Inside a robot's forearm a slender shaft turns at 2,870 rpm within a steel tube that itself turns at 1,800 rpm. This part sits at mid-length in the tube's 52.35 mm bore and supports the shaft's middle bearing, 26 mm outside and 5 mm wide. The shaft is pushed in from one end, about 800 mm away, with a 24 mm joint passing through ahead of the bearing; it may arrive up to 8 mm off centre, and must draw out again for service. The bearing can end up 3 mm to either side of its planned place. The room is dry. We build 300 a year.

Nobody can see or reach this joint during assembly, so the ring has to guide the bearing in by itself. A 45° funnel opens from the bore to 46 mm and catches a shaft up to 10 mm off centre. Beyond it the bore is 16 mm long for a 5 mm bearing, which lets the bearing settle 5 mm or so to either side.

The bore is turned to 26.05 mm. A hard-anodised coat 25 µm thick grows about 12 µm out of the surface all round, so it takes up about half of that play, and it gives the sliding ring a hard surface to move on. The drawing must state that thickness: the common 50 µm coat would take up all 0.05 mm, and the bearing would no longer slide. The 24 mm joint passes with 1 mm all round.

Aluminium adds little mass at the middle of the turning tube, where mass lowers its whirling speed most. The outside is 52.25 mm, 0.1 mm under the tube's bore, so the ring slides to its place on a setting rod and retaining compound fills the gap. It is a plain turned piece, 26 mm long.

The model, in CadQuery:

```python
"""Steady ring. Its funnel leads the inner shaft's middle bearing in."""

import cadquery as cq

RUN = 0.05
LEAD_IN = 0.6
PITCH_TUBE = (57.15, 2.4)  # outside, wall
STEADY_BEARING = (17, 26, 5)  # d, od, w
STEADY_BORE = 16
STEADY_FUNNEL = 10

PITCH_PLUG = PITCH_TUBE[0] - 2 * PITCH_TUBE[1] - 0.1
STEADY_SEAT, STEADY_LENGTH = (STEADY_BEARING[1] + RUN) / 2, STEADY_BORE + STEADY_FUNNEL  # its hard coat takes up half of the play
STEADY_PROFILE = [
    (PITCH_PLUG / 2 - LEAD_IN, 0),
    (PITCH_PLUG / 2, LEAD_IN),
    (PITCH_PLUG / 2, STEADY_LENGTH - LEAD_IN),
    (PITCH_PLUG / 2 - LEAD_IN, STEADY_LENGTH),
    (STEADY_SEAT + STEADY_FUNNEL, STEADY_LENGTH),
    (STEADY_SEAT, STEADY_BORE),
    (STEADY_SEAT, LEAD_IN),
    (STEADY_SEAT + LEAD_IN, 0),
]

result = cq.Workplane("XZ").polyline(STEADY_PROFILE).close().revolve(360, (0, 0, 0), (0, 1, 0))
```
